- Lets a draw-out breaker's closing springs fire only in its connected, test and isolated positions.
- It turns with the racking shaft, a 22 mm bar of weldable steel. From connected, the shaft's top turns forward 41.6° to test and 90° to isolated.
- A prop holds the springs back and carries a 4 mm pin, parallel to the shaft. In forward/up distances from the shaft's axis, the pin rests at 28.9/5.6 mm. To fire, it moves almost straight to 17.8/11.6 mm. Between positions it may move less than 1 mm.
- The pin stands 8 mm out of the prop. The next piece on the shaft begins 9 mm from the prop.
- A crank turning nearby comes within 34 mm of the shaft's axis. Nearer still is the 3 mm release pin of the prop's lock. It runs parallel to the shaft, past the end of the prop's pin or level with it, with its centre 20.3/22.8 mm forward/up of the axis, so it comes within 29 mm.
- A hard 100 N push on the close button acts 55 mm from the prop's pivot, the pin 131 mm: 42 N.
- 1,500 pieces a year, for 3,000 operations each.

The pin moves toward the racking shaft when the springs fire, so a rim on that shaft can bar it and slots can let it in. With only 42 N to resist, a laser-cut 3 mm plate of S235 is ample. It is welded to the shaft, which fixes the slots' angle for good.

The rim's radius is 27 mm. The resting pin comes to 29.4 - 2 = 27.4 mm from the axis, so the rim turns past it with 0.4 mm to spare and stops it almost at once between positions. The lock's release pin, 29 mm from the axis, is cleared by 2 mm.

Three slots, at 0, 41.6 and 90°, follow the pin's path. They are 4.8 mm wide, 0.4 mm clear of the pin on each side, which also covers the slight curve of its path. They end 18.8 mm from the axis and leave 7.8 mm of plate round the bore.

The rim spans about 152°, because the isolated slot runs on well past its mouth.

The part in CadQuery (millimetres):

```python
"""Position sector."""

import math
import cadquery as cq


def polar(centre, radius, angle):
    return (centre[0] + radius * math.cos(math.radians(angle)), centre[1] + radius * math.sin(math.radians(angle)))


def heading(a, b):
    return math.degrees(math.atan2(b[1] - a[1], b[0] - a[0]))


def seen_from(origin, point):
    return (point[0] - origin[0], point[1] - origin[1])


def swung(pivot, point, angle):
    """Where a point of a lever lies once the lever stands on its pivot at that angle."""
    return polar(pivot, math.hypot(*point), heading(O, point) + angle)


O = (0, 0)
SHEET = 3
TEST_POSITION = 30
RACK_SHAFT = (300, 140)
RACK_SHAFT_D = 22
RACK_SWING = 90
RACK_CRANK, RACK_CRANK_ANGLE = 43, -80
RACK_CRANK_PIN = polar(RACK_SHAFT, RACK_CRANK, RACK_CRANK_ANGLE)
TEST_SWING = RACK_CRANK_ANGLE + math.degrees(math.acos((RACK_CRANK_PIN[0] - RACK_SHAFT[0] - TEST_POSITION) / RACK_CRANK))
POSITION_SWINGS = (0, TEST_SWING, RACK_SWING)  # connected, test, isolated
CAM_SHAFT = (360, 114)
ANCHOR = (385, 264)
STOP_RADIUS = 40
STOP_PIN = polar(CAM_SHAFT, STOP_RADIUS, heading(CAM_SHAFT, ANCHOR) + math.degrees(math.acos(STOP_RADIUS / math.dist(CAM_SHAFT, ANCHOR))))
PROP_PIN = swung(ANCHOR, (131, -1.5), heading(ANCHOR, STOP_PIN))
PROP_SWING = 5.5
SECTOR_R = 27
SECTOR_SLOT = 4.8

# Its rim bars the closing prop's pin, which finds a slot only in the connected, test and isolated positions
rest, home = (seen_from(RACK_SHAFT, swung(ANCHOR, seen_from(ANCHOR, PROP_PIN), -swing)) for swing in (0, PROP_SWING))

wedge = (
    cq.Workplane("YZ")
    .polyline([polar(O, radius, angle) for radius, angle in ((13, -80), (60, 5), (60, 70), (60, 125), (13, 205))])
    .close()
    .extrude(SHEET)
)
hub = cq.Workplane("YZ").circle(32 / 2).extrude(SHEET)
bore = cq.Workplane("YZ").circle(RACK_SHAFT_D / 2).extrude(SHEET)
slot = (
    cq.Workplane("YZ")
    .pushPoints([((rest[0] + home[0]) / 2, (rest[1] + home[1]) / 2)])
    .slot2D(math.dist(rest, home) + SECTOR_SLOT, SECTOR_SLOT, heading(rest, home))
    .extrude(SHEET)
)

# The disc's seam is turned to the side that the wedge leaves out
part = (
    cq.Workplane("YZ")
    .circle(SECTOR_R)
    .extrude(SHEET)
    .rotate((0, 0, 0), (1, 0, 0), 180)
    .intersect(wedge)
    .union(hub)
    .cut(bore)
)
for swing in POSITION_SWINGS:
    part = part.cut(slot.rotate((0, 0, 0), (1, 0, 0), swing))

result = (
    part.edges("|X")
    .filter(lambda e: math.hypot(e.Center().y, e.Center().z) > SECTOR_R - 0.1)
    .fillet(0.3)
)
```
